- Curved window in the lift-up hood of a machine that handles bare silicon dies. Operators watch through it and wipe it clean.
- Datum: the horizontal axis of the window's curve.
- Seat: a steel frame with outside radius 676 and a border 30 wide, to which the pane is bonded with elastic adhesive.
- The seat is bounded by steel on four sides: cheeks 828 apart, a rear bar straight above the axis, and a front lip 399.9 above it. Cheeks and bar end at radius 680; the pane must not stand above them.
- Nothing may shed or attract dust over the wafer, and static must drain away.
- Loads: its own weight, and a hand that leans on it. It must not splinter.
- Temperature 20 to 25 °C.
- Yearly need: 300.

Glass could splinter over the dies, and ordinary plastic charges up when it is wiped and then draws dust. I choose antistatic polycarbonate, which is tough and transparent, in a dark tint. On its own, though, its static could not drain away, because the elastic adhesive and the frame's paint both insulate it. Clear sheet of this kind conducts only in the coatings on its two faces, and the inner one hangs over the dies. A copper foil 10 mm wide with conductive glue is therefore folded round the middle of the rear edge and stuck to both faces, and its inner end is turned back and stuck to the frame's border. I ask the frame's designer to keep a patch of 15 x 15 mm there bare of paint; the elastic adhesive covers what the foil leaves open, so that it cannot rust.

The sheet is 4 mm thick. It lies between radius 676 and 680, so that the outside is flush and leaves no edge to catch a cloth. On a frame of radius 676 this leaves no room for the adhesive: a layer of 2 mm would lift the pane to radius 682, 2 mm above the cheeks and the bar. I therefore ask the frame's designer to bring its outside radius down from 676 to 674, and the pane is drawn for that: 674 + 2 + 4 = 680. At the copper foil, which is 0.1 mm thick, the pane is pressed 0.1 mm deeper into the adhesive, so that the foil doesn't stand above the bar. The model below shows the pane alone and still lacks the foil.

It is cut to size and bent hot to the radius. A flat sheet could be forced onto the frame cold, but it would keep trying to straighten and would pull on the adhesive for as long as the hood lasts.

The pane is 826 mm wide, 1 mm short of each cheek. It also stops about 1.2 mm from the rear bar and 0.5 mm from the front lip, where the edge's slant opens the gap to 2.8 mm at the outside. The gaps all round are filled flush with the elastic adhesive, so that they catch neither cloth nor dust. Over 5 °C the width changes by 826 x 0.000065 x 5 = 0.3 mm, so it never jams between the cheeks. About 29 mm of each side border remains for the adhesive. There are no holes, where cracks could start.

CAD program (build123d, mm):

```python
"""Hood pane. The axis of its curve runs along x, at y = 520 and z = 900; z points up and the front is toward -y."""

import math
from build123d import *

RIGHT, REAR, UP = (1, 0, 0), (0, 1, 0), (0, 0, 1)


def pair(apart, middle=0):
    return (middle - apart / 2, middle + apart / 2)


def polar(radius, angle, about=(0, 0)):
    return (about[0] + radius * math.cos(math.radians(angle)), about[1] + radius * math.sin(math.radians(angle)))


DARK_HALF = 420
PROUD = 30
HOOD_SEAM = 1097
CROWN = 1580
SEAM = 2
PILLAR_IN = DARK_HALF + 1
HOOD_R = 680
HOOD_CROWN_Y = 520
CHEEK_T = 4
PANE_T = 4  # on 2 of adhesive, over a frame of outside radius 674
HOOD_CENTRE = (HOOD_CROWN_Y, CROWN - HOOD_R)
HOOD_SWEEP = math.degrees(math.acos(-(HOOD_CROWN_Y + PROUD) / HOOD_R))  # where the arc meets the fascia
FASCIA_Z = (HOOD_SEAM + SEAM, polar(HOOD_R, HOOD_SWEEP, HOOD_CENTRE)[1])
HOOD_GAP = 3
HOOD_IN = PILLAR_IN - HOOD_GAP - CHEEK_T


def span(size):
    return pair(size) if isinstance(size, (int, float)) else tuple(sorted(size))


def prism(sketch, x=None, y=None, z=None, mode=Mode.ADD):
    """A sketch extruded along the axis that is given; it is drawn in the other two, in their order."""
    lo, hi = span(x or y or z)
    plane, way = (Plane.YZ.offset(lo), RIGHT) if x else (Plane.XZ.offset(-lo), REAR) if y else (Plane.XY.offset(lo), UP)
    extrude(plane * sketch, amount=hi - lo, dir=way, mode=mode)


def hood_arc(outer, thick, start, end):
    with BuildSketch() as arc:
        with BuildLine():
            for r in (outer, outer - thick):
                CenterArc(HOOD_CENTRE, r, start, end - start)
            for angle in (start, end):
                Line(polar(outer, angle, HOOD_CENTRE), polar(outer - thick, angle, HOOD_CENTRE))
        make_face()
    return arc.sketch


def hood_foot(radius):
    """The angle at which an arc of the hood stands on the fascia's top lip."""
    return 180 - math.degrees(math.asin((FASCIA_Z[1] - HOOD_CENTRE[1]) / radius))


with BuildPart() as pane:
    prism(hood_arc(HOOD_R, PANE_T, 90.1, hood_foot(HOOD_R - PANE_T) - 0.05), x=2 * HOOD_IN - 2)

result = pane.part
```
